A packaging robot's largest suction gripper needs its flexible, sealing part, 5,000 a year. The load is 2.5 kg at -60 kPa with a safety factor of four, on packs at -20 to 120 °C that slope by up to 15°. The part gives by 20 mm or more, within 56 mm of diameter and 50 mm of length. It is pushed by hand onto a spigot below a body 42 mm across, and must stay there without glue or a clamp. Taking the body's lower face as zero, the spigot has a groove of 28.4 mm diameter to 3.2 mm, a bead of 34.4 mm to 4.5 mm, and then a cone to 26.5 mm at 10 mm.

Holding 98 N at 60 kPa takes a circle of 45.6 mm, so the lip seals from 46 mm outwards on a flat land 1.2 mm wide.

Each fold closes from 9.4 to 4.7 mm. Four of them and the half stage at the lip give 21 mm, which leaves no room for a wall much over 1.45 mm. The silicone is of 50 Shore A, soft enough to work the neck over the bead, a stretch of 27%. The cost is stability: at full load the folds can be crushed unless the cup is pressed well down before the vacuum comes on. This has to be tested.

The neck is 3.5 mm long with a 27 mm bore, and the groove squeezes it by 0.3 mm. The top fold starts at 37 mm diameter, just outside the bead, so a pull has little lever to roll the neck off. The cup is pressed in a split mould; the core leaves through the lip and stretches the 35 mm waists by about a third.

The model, in build123d:

```python
"""Cup 46; the lip stands on z = 0, and the body's lower face lies on the neck at z = 43."""

from collections import namedtuple
from math import acos, atan2, cos, hypot, sin
from build123d import *

Cup = namedtuple("Cup", "top_crest crest lip land waist height pitch band seat wall bend")
CUPS = {
    15: Cup(15, 14.7, 14, 0.3, 6.7, 22.5, 3.4, 0.2, 15, 0.65, 0.25),  # wall and inner bend radius
    20: Cup(20, 19.7, 19, 0.3, 13, 21, 3.9, 0.2, 14, 0.8, 0.25),  # wall and inner bend radius
    30: Cup(30, 29.2, 29, 0.25, 19.5, 27.5, 5.7, 0.4, 21, 0.9, 0.3),  # wall and inner bend radius
    40: Cup(44, 43, 40, 1.4, 29, 43, 9.4, 1, 31, 1.45, 0.4),  # wall and inner bend radius
    46: Cup(50, 48.6, 46, 1.2, 35, 43, 9.4, 1, 37, 1.45, 0.4),  # wall and inner bend radius
}
STAGES = 4  # whole folds; the lip is the half stage
STRAIGHT_NECK = (15,)  # a cylindrical neck stands above the folds; on the others the top fold runs up to the seat
LIP_EDGE = 0.5
NECK_LEAD = 0.4
NECK_TAPER, NECK_ROOT_R = 0.7, 0.5
Neck = namedtuple("Neck", "bore length bead_bore bead_length roof stretch tip spigot")
NECKS = {
    15: Neck(6.7, 2, 8.5, 2.7, None, 0.5, 6.5, 4.5),
    20: Neck(8, 2, 10, 1.5, 1.8, 0.6, 7.5, 5),
    30: Neck(14, 2.5, 17.5, 1.3, 1.4, 0.8, 13.5, 7),
    40: Neck(21, 3.5, 27, 1.3, 1.8, 1.2, 20.5, 10),
    46: Neck(27, 3.5, 33, 1.3, 1.8, 1.4, 26.5, 10),
}


def fold_turns(size, outside):
    """Centre and radius of each turn of one face of the wall, from the lip up; a waist's radius is negative."""
    c = CUPS[size]
    wide = c.bend + c.wall
    waist_r, crest_r = (-c.bend, wide) if outside else (-wide, c.bend)
    turns = []
    for stage, d in enumerate([c.crest] * (STAGES - 1) + [c.top_crest], start=1):
        z = LIP_EDGE + stage * c.pitch
        turns.append((c.waist / 2 + wide, z - c.pitch / 2, waist_r))
        turns += [(d / 2 - wide, z + side * c.band / 2, crest_r) for side in (-1, 1)]
    if size in STRAIGHT_NECK:
        turns.append((c.waist / 2 + wide, z + c.pitch / 2, waist_r))
        if outside:
            turns.append((c.seat / 2 - wide, z + c.pitch, crest_r))
    return turns


def fold_line(start, turns, end):
    """One face of the bellows wall: straight flanks that run tangent into the turns."""
    circles = [(*start, 0), *turns, (*end, 0)]
    flanks = []
    for (x0, z0, r0), (x1, z1, r1) in zip(circles, circles[1:]):
        normal = atan2(z1 - z0, x1 - x0) - acos((r0 - r1) / hypot(x1 - x0, z1 - z0))
        flanks.append([(x + r * cos(normal), z + r * sin(normal)) for x, z, r in ((x0, z0, r0), (x1, z1, r1))])
    with BuildLine(mode=Mode.PRIVATE) as line:
        for flank in flanks:
            Line(*flank)
        for below, (_, _, r), above in zip(flanks, turns, flanks[1:]):
            RadiusArc(below[1], above[0], -r)
    return line.edges()


def cup_outside(size):
    """Outside of a cup as a line, from the lip's rim up to the seat."""
    c = CUPS[size]
    rim = c.lip / 2 + c.land
    folds = fold_line((rim, LIP_EDGE), fold_turns(size, outside=True), (c.seat / 2, c.height))
    with BuildLine(mode=Mode.PRIVATE) as line:
        Line((rim, 0), (rim, LIP_EDGE))
        add(folds)
    return line.edges()


def cup_inside(size):
    """Inside of a cup as a line, from the lip through the folds and the neck's stepped bore."""
    c, n = CUPS[size], NECKS[size]
    step, foot = c.height - n.length, c.height - n.length - n.bead_length
    roof = [] if size in STRAIGHT_NECK else [(c.seat / 2, c.height - n.roof), (c.seat / 2 - NECK_TAPER, foot)]
    neck = [*roof, (n.bead_bore / 2, foot), (n.bead_bore / 2, step), (n.bore / 2, step),
            (n.bore / 2, c.height - NECK_LEAD), (n.bore / 2 + NECK_LEAD, c.height)]
    folds = fold_line((c.lip / 2, 0), fold_turns(size, outside=False), neck[0])
    with BuildLine(mode=Mode.PRIVATE) as line:
        add(folds)
        Polyline(*neck)
        for corner in roof:
            fillet(line.vertices().sort_by_distance(corner)[0], NECK_ROOT_R)
    return line.edges()


size = 46

c, n = CUPS[size], NECKS[size]
walls = cup_outside(size) + cup_inside(size)
with BuildPart() as part:
    with BuildSketch(Plane.XZ):
        with BuildLine():
            add(walls)
            Line((c.lip / 2, 0), (c.lip / 2 + c.land, 0))
            Line((n.bore / 2 + NECK_LEAD, c.height), (c.seat / 2, c.height))
        make_face()
    revolve(axis=Axis.Z)

result = part.part
```
